This base stands on the bench, guides a mill-drill's cross saddle and carries the column's pivot bracket. Datum: bench top under the spindle, y toward the column, z up, in mm.
- Saddle: sole at z 63, riding on a 60° dovetail, 116 wide across sharp corners, 11 high. Its middle travels from y −40 to 60.
- Feed nut: 30 wide, 24 long, 15 ahead of the saddle's middle, down to z 54. The base stops it at both ends.
- M16 screw at z 65. Its bearing sits at y −91 on two M6, x ±22, z 63.5.
- Bracket: on z 63 from y 108; M10 at (±45, 125) and (0, 120), 6 mm dowels at (±50, 143).
- Behind y 152 the tilting column swings down to z 55.
- Drilling: 800 N × 0.12 m = 96 N·m between saddle and bracket.
- Tilted, the machine tips unless held down.
- Swarf and oil; 3,000 a year.

The base has to stay stiff between saddle and bracket and give the saddle a true way. Grey iron does both cheaply, and 3,000 a year pays for a pattern. It is sand-cast, stress-relieved and milled; the ways are ground and the raw faces painted.

The shell is open below, so cores can form its three rooms. The side walls are 6.5 mm, the front deck 8 mm, and the two cross ribs 5 mm at the sole. The front rooms rise into the dovetail and leave 8 mm under its crest. Below the bracket the deck is 18 mm thick, to hold the M10 threads.

A window 124 mm long lets the 24 mm nut travel 100 mm, and its ends are the stops. It is 46 mm wide with 7.5 mm corners, which leaves 31 mm of straight end for the 30 mm nut.

The tail drops to 53 mm, 2 mm below the tilted column. Four feet, 202 mm across, have 11 mm holes for bench bolts.

The model, in build123d:

```python
"""Base."""

from collections import namedtuple
from math import radians, tan
from build123d import *

UP, DOWN = (0, 0, 1), (0, 0, -1)
RIGHT, LEFT = (1, 0, 0), (-1, 0, 0)
BACK, FRONT = (0, 1, 0), (0, -1, 0)
CUT = Mode.SUBTRACT
PITCH = {3: 0.5, 4: 0.7, 5: 0.8, 6: 1, 8: 1.25, 10: 1.5, 12: 1.75, 24: 3}
TAP_DRILL = {3: 2.5, 4: 3.3, 5: 4.2, 6: 5, 8: 6.8, 10: 8.5, 12: 10.2}
CLEAR = {3: 3.4, 4: 4.5, 5: 5.5, 6: 6.6, 8: 9, 10: 11}
DOWEL_D, DOWEL_L = 6, 16  # ISO 2338
DOWEL_TIGHT = DOWEL_D - 0.015
DOWEL_DEPTH = DOWEL_L / 2 + 1
EDGE = 0.5
DRAFT = 1.5
CAST_R = 3
RAW_EDGE, EDGE_RUN_OUT = 1, 6  # the chamfer between a cut face and a raw wall; how far short of a shoulder a chamfer ends
Tap = namedtuple("Tap", "size depth")
SEAT_TAP = Tap(6, 12)
FLANK = tan(radians(30))
WAY_LAND = 1
WAY_H = 11
BASE_HALF, BASE_FRONT, BASE_REAR, BASE_H, BASE_R = 74, -94.5, 200, 63, 7
BASE_WALL, BASE_DECK, BASE_RIB, BASE_RIB_YS, BASE_VAULT = 6.5, 8, 5, (25, 101), 44
TAIL_Y = 151
TAIL_H = 53
FOOT_HALF, FOOT_L, FOOT_H, FOOT_YS, BENCH_HOLE_X = 101, 44, 15, (-50, 173), 88
SEAT_Y, SEAT_HALF, SEAT_Z = -91, 33, 48.5  # the milled face for the screw seat
Y_WAY_HALF, Y_WAY_END = 58, 106
Y_SCREW_Z = 65
Y_FRONT, Y_TRAVEL = -40, 100  # the saddle's middle at the front stop
CHANNEL_HALF = 10.5
NUT_L = 24
Y_NUT_Y = -15
POCKET_R = 5.5
WINDOW_HALF = 23
WINDOW_FRONT, WINDOW_REAR = Y_FRONT + Y_NUT_Y - NUT_L / 2, Y_FRONT + Y_TRAVEL + Y_NUT_Y + NUT_L / 2
GROOVE_END = WINDOW_REAR + 20
GROOVE_FLOOR = Y_SCREW_Z - 12.5


def at(x, y, z, way=UP, spin=0):
    """A place whose z axis points along way; on an upright face its y axis points up before the spin."""
    across = {RIGHT: BACK, LEFT: FRONT, BACK: LEFT}.get(way, RIGHT)
    return Plane((x, y, z), across, way).location * Rot(0, 0, spin)


def out(distance):
    return Pos(0, 0, distance)


def shifted(places, distance):
    return [place * out(distance) for place in places]


Y_SEAT = at(0, SEAT_Y, Y_SCREW_Z, FRONT)
Y_SEAT_HOLES = [Pos(x, -1.5, 0) for x in (-22, 22)]
BENCH_HOLES = [at(side * BENCH_HOLE_X, y, 0, DOWN) for side in (-1, 1) for y in FOOT_YS]
PIVOT_BOLTS = [at(x, y, BASE_H) for x, y in ((-45, 125), (0, 120), (45, 125))]
PIVOT_DOWELS = [at(x, 143, BASE_H) for x in (-50, 50)]


def outline(points, plane=Plane.XY):
    """A polygon; a third number at a corner is its radius."""
    with BuildSketch(plane) as sketch:
        with BuildLine():
            Polyline([p[:2] for p in points], close=True)
        make_face()
        for u, v, *radius in points:
            if radius and radius[0]:
                fillet(sketch.vertices().sort_by_distance((u, v, 0))[0], radius[0])
    return sketch.sketch


def oblong(u0, u1, v0, v1, radius=0):
    return [(u0, v0, radius), (u1, v0, radius), (u1, v1, radius), (u0, v1, radius)]


def both_sides(points):
    """The right half of an outline, and its mirror image."""
    return [*points, *((-u, *rest) for u, *rest in reversed(points))]


def dovetail(half, root, crest):
    """Its sharp edges are cut back to a land."""
    land = WAY_LAND / FLANK * (1 if crest > root else -1)
    return both_sides([(half - FLANK * abs(crest - root), root), (half - WAY_LAND, crest - land), (half - WAY_LAND, crest)])


def prism(shape, plane, length, mode, draft, radius):
    """Extrudes a sketch or an outline. With draft it narrows toward its far end, whose edge has this radius."""
    with BuildPart() as form:
        extrude(outline(shape) if isinstance(shape, list) else shape, abs(length), dir=UP, taper=draft)
        if radius:
            fillet(rim(form, -1), radius)
        if length < 0:
            mirror(about=Plane.XY, mode=Mode.REPLACE)
    add(plane * form.part, mode=mode)


def along_y(shape, y0, y1, mode=Mode.ADD, draft=0, radius=0):
    """Extrudes an outline of (x, z)."""
    prism(shape, Plane.XZ.offset(-y0), y0 - y1, mode, draft, radius)


def along_z(shape, z0, z1, mode=Mode.ADD, draft=0, radius=0):
    """Extrudes an outline of (x, y)."""
    prism(shape, Plane.XY.offset(z0), z1 - z0, mode, draft, radius)


def block(x0, x1, y0, y1, z0, z1, mode=Mode.ADD):
    with Locations(((x0 + x1) / 2, (y0 + y1) / 2, (z0 + z1) / 2)):
        Box(abs(x1 - x0), abs(y1 - y0), abs(z1 - z0), mode=mode)


def rod(d, z0, z1, places=(Pos(),), mode=Mode.ADD):
    with Locations(*shifted(places, (z0 + z1) / 2)):
        Cylinder(d / 2, abs(z1 - z0), mode=mode)


def bore(d, z0, z1, places=(Pos(),)):
    rod(d, z0, z1, places, CUT)


def cone(places, d0, d1, z0, z1, mode=CUT):
    with Locations(*shifted(places, (z0 + z1) / 2)):
        Cone(d0 / 2, d1 / 2, z1 - z0, mode=mode)


def drill(places, d, depth):
    """Blind holes that end in the drill's point."""
    bore(d, -depth, 0, places)
    cone(places, 0, d, -depth - 0.3 * d, -depth)


def tap(places, size, depth):
    """Blind tapped holes, drilled two pitches deeper than the thread."""
    bore(size, -depth, 0, places)
    drill(places, TAP_DRILL[size], depth + 2 * PITCH[size])


def ream(places, d, depth):
    """Blind reamed holes, drilled a little deeper."""
    bore(d, -depth, 0, places)
    drill(places, round(d - 0.2, 1), depth + 1)


def rim(part, end):
    """The outer edges of the highest (-1) or lowest (0) flat face."""
    return part.faces().filter_by(Plane.XY).sort_by(Axis.Z)[end].outer_wire().edges()


def break_rim(plan, z, inward, y0, y1):
    """Chamfers a casting between y0 and y1, round the cut face at z; its metal lies above (inward = 1) or below (-1)."""
    deep, wide, reach = z + 2 * inward * RAW_EDGE, offset(plan, RAW_EDGE, kind=Kind.INTERSECTION, mode=Mode.PRIVATE), plan.bounding_box().size.X
    with BuildPart() as scrap:
        block(-reach, reach, y0, y1, deep, z)
        along_z(wide, deep, z, CUT, 45)
    add(scrap.part, mode=CUT)


BASE_PLAN = oblong(-BASE_HALF, BASE_HALF, BASE_FRONT, BASE_REAR, BASE_R)
FOOT_PLANS = [oblong(-FOOT_HALF, FOOT_HALF, y - FOOT_L / 2, y + FOOT_L / 2, 4) for y in FOOT_YS]
SCREW_GROOVE = oblong(-CHANNEL_HALF, CHANNEL_HALF, BASE_FRONT - 10, GROOVE_END, 7.5)
NUT_WINDOW = oblong(-WINDOW_HALF, WINDOW_HALF, WINDOW_FRONT, WINDOW_REAR, 7.5)
SEAT_FACE = both_sides([(-SEAT_HALF, BASE_H + WAY_H), (-SEAT_HALF, SEAT_Z, POCKET_R)])


def base_shell(top):
    """Walls, deck and feet."""
    with BuildPart() as shell:
        along_z(BASE_PLAN, 0, top, draft=DRAFT)
        for plan in FOOT_PLANS:
            along_z(plan, 0, FOOT_H, draft=2 * DRAFT, radius=2)
        fillet([edge for edge in shell.edges().filter_by_position(Axis.Z, 1, FOOT_H + 1) if abs(abs(edge.center().X) - BASE_HALF) < 1], CAST_R)
    add(shell.part)


def base_sole():
    with BuildSketch() as sole:
        add([outline(plan) for plan in (BASE_PLAN, *FOOT_PLANS)])
        roots = [(side * BASE_HALF, y + end * FOOT_L / 2, 0) for side in (-1, 1) for y in FOOT_YS for end in (-1, 1)]
        fillet([sole.vertices().sort_by_distance(root)[0] for root in roots], CAST_R)
    return sole.sketch


def base_rim(z, front, rear=None):
    """The drafted walls at this height, from front to rear, or on round the base's end."""
    lean = z * tan(radians(DRAFT))
    return both_sides([(BASE_HALF - lean, front), (BASE_HALF - lean, rear) if rear else (BASE_HALF - lean, BASE_REAR - lean, BASE_R - lean)])


def base_rooms(sole, mode=CUT):
    """Three rooms between two cross ribs; the front ones are vaulted up into the dovetail."""
    inner, deck = BASE_HALF - BASE_WALL, BASE_H - BASE_DECK
    fronts = [SEAT_Y + BASE_RIB, *(y + BASE_RIB / 2 for y in BASE_RIB_YS)]
    rears = [*(y - BASE_RIB / 2 for y in BASE_RIB_YS), BASE_REAR - BASE_WALL]
    for front, rear, ceiling in zip(fronts, rears, (deck, deck, TAIL_H - BASE_DECK)):
        along_z(oblong(-inner, inner, front, rear, 8), sole, ceiling, mode, DRAFT, CAST_R)
    for front, rear in ((SEAT_Y + 19, rears[0] - 5), (fronts[1] + 5, rears[1] - 5)):
        along_z(oblong(-BASE_VAULT, BASE_VAULT, front, rear, 8), deck, deck + WAY_H, mode, DRAFT, CAST_R)
    # the front wall stands clear of the bench between its corners
    along_z(oblong(sole - 62, 62 - sole, BASE_FRONT - 10, BASE_FRONT + 20), sole, 3, mode, 45)


with BuildPart() as base:
    base_shell(BASE_H)
    block(-BASE_HALF, BASE_HALF, TAIL_Y, BASE_REAR, TAIL_H, BASE_H, CUT)
    break_rim(base_sole(), 0, 1, BASE_FRONT - EDGE_RUN_OUT, BASE_REAR + EDGE_RUN_OUT)
    break_rim(outline(base_rim(BASE_H, BASE_FRONT, TAIL_Y)), BASE_H, -1, SEAT_Y, BASE_REAR)
    break_rim(outline(base_rim(TAIL_H, TAIL_Y)), TAIL_H, -1, TAIL_Y + EDGE_RUN_OUT, BASE_REAR)
    along_y(dovetail(Y_WAY_HALF, BASE_H, BASE_H + WAY_H), SEAT_Y, Y_WAY_END)
    chamfer(rim(base, -1), EDGE)
    base_rooms(0)
    along_y(SEAT_FACE, BASE_FRONT, SEAT_Y, CUT)
    # groove for the screw, and the window whose ends stop the nut
    for opening in (SCREW_GROOVE, NUT_WINDOW):
        along_z(opening, GROOVE_FLOOR, BASE_H + WAY_H, CUT)
    bore(CLEAR[10], -FOOT_H, 0, BENCH_HOLES)
    tap([Y_SEAT * hole for hole in Y_SEAT_HOLES], *SEAT_TAP)
    bore(10, TAIL_H - BASE_DECK - BASE_H, 0, PIVOT_BOLTS)
    ream(PIVOT_DOWELS, DOWEL_TIGHT, DOWEL_DEPTH)

result = base.part
```
